Inside a robot arm the wiring harness is tied to a steel bracket on each side of every joint that it crosses. Something soft has to lie between wires and steel at each tie.

- Seven places per arm, 7,000 a year, one part for all.
- The bracket's bars are 6 to 8 mm wide under the tie, and 16 mm long at the shortest, along the harness.
- Bundles are 8 to 15 mm thick and lie along the bar. The cable tie goes round bundle, pad and bar, in a waist 8 mm long.
- At one joint an 8 mm bundle must run exactly on the joint's axis, and the bracket's face is 6 mm from that axis.
- The harness twists and tugs at every move. Cable grease is present.

Grease decides the material: NBR rubber withstands it. It grips the bundle only where both are dry, so the wires are wiped clean at each tie before it is pulled tight. On greased rubber, twisting can make them creep through the tie.

The thickness follows from the joint where the bundle must run on the axis. Half of 8 mm leaves 2 mm to the bracket's face, so the pad is 2 mm thick everywhere.

It is 6 mm wide, no wider than the narrowest bar, so the tie can pull it flat. At 20 mm long it overhangs the 16 mm bar by 2 mm at each end, and the wires don't bear on the steel edges there. Longer bars reach as far as the pad or past it, at one end or both. There only its thickness keeps the bundle 2 mm off the steel, so the edges of those brackets must be well deburred. The corners are rounded to R1.

A plain rectangle is cut from sheet on a steel-rule die and glued to its bracket.

The model, in CadQuery:

```python
"""Tie pad."""

import cadquery as cq

TIE_PAD = (20, 6)
PAD_T = 2

result = cq.Workplane("XY").box(*TIE_PAD, PAD_T, centered=(True, True, False)).edges("|Z").fillet(1)
```
